A flat motor stands on a partition inside a gripper's body. Its threads are in its front face, which looks at the partition and cannot be reached once the gearbox is closed. This part fixes the motor so that it can be changed from above. Datum: motor axis; z = 0 on the partition.

- Partition: a 32 mm recess, 3.2 mm deep, then a 16 mm hole; M3 threads at (±18, ±18).
- Motor: 42.8 mm in diameter; three M3 threads, 5 mm deep, on a 22 mm circle at 90°, 210° and 330°; a centring boss 16 mm across and 1.5 mm high. Its front face may stand up to 5 mm above the partition.
- The pinion on its shaft has an 11 mm hub that reaches z = -2.5.
- Peak torque 0.243 Nm; the gears need the motor on centre.
- Keep within 26 mm of the axis on each side.
- 400 a year.

The motor is screwed to the flange on the bench, and the two go in together from above. That needs two sets of screws that do not meet.

Three countersunk M3 x 10 screws come up from below. The flange is 6 mm thick there, plate and spigot together, which leaves 4 mm of thread in the motor. Their heads sink into the spigot, so it can enter the partition. Four more M3 screws stand at the corners, 25.5 mm from the axis. Their 5.5 mm heads clear the motor by 1.3 mm, so a key reaches them past it.

The spigot is 31.97 mm across and centres the flange; a 16 mm recess on top centres the motor. The 12 mm bore passes the pinion's hub.

The torque is slight, so a 43 mm square of 6061-T6 is enough. It is milled in two set-ups, one for each face.

The model, in CadQuery:

```python
"""Motor flange. z = 0 lies on the partition; the motor is screwed to the flange first, and comes out with it upward."""

from math import cos, radians, sin
import cadquery as cq


def polar(r, angle):
    return (r * cos(radians(angle)), r * sin(radians(angle)))


MOTOR_HOLES = [polar(11, a) for a in (90, 210, 330)]  # flat motor, 42.8 across: 3 x M3 on a 22 circle
FLANGE_W, FLANGE_T, FLANGE_SPIGOT = 43, 3, (32, 3)  # the motor's flange, screwed on from above
FLANGE_SCREWS = [(x, y) for x in (-18, 18) for y in (-18, 18)]
RUN = 0.03
CLEAR = {2.5: 2.9, 3: 3.4, 4: 4.5, 5: 5.5, 6: 6.6, 8: 9}

d, depth = FLANGE_SPIGOT
underside = cq.Plane(origin=(0, 0, -depth), xDir=(-1, 0, 0), normal=(0, 0, -1))

flange = (
    cq.Workplane("XY")
    .box(FLANGE_W, FLANGE_W, FLANGE_T, centered=(True, True, False))
    .edges("|Z")
    .fillet(3.5)
    .copyWorkplane(cq.Workplane("XY"))
    .circle((d - RUN) / 2)
    .extrude(-depth)
    .copyWorkplane(cq.Workplane("XY", origin=(0, 0, FLANGE_T)))
    .cboreHole(12, 16, 1.8)
    .faces(">Z")
    .edges(cq.selectors.RadiusNthSelector(-1))
    .chamfer(0.3)
    .copyWorkplane(cq.Workplane(underside))
    .pushPoints([(-x, y) for x, y in MOTOR_HOLES])
    .cskHole(CLEAR[3], 2.24 * 3 + 0.1, 90)
    .copyWorkplane(cq.Workplane("XY", origin=(0, 0, FLANGE_T)))
    .pushPoints(FLANGE_SCREWS)
    .hole(CLEAR[3])
)

result = flange
```
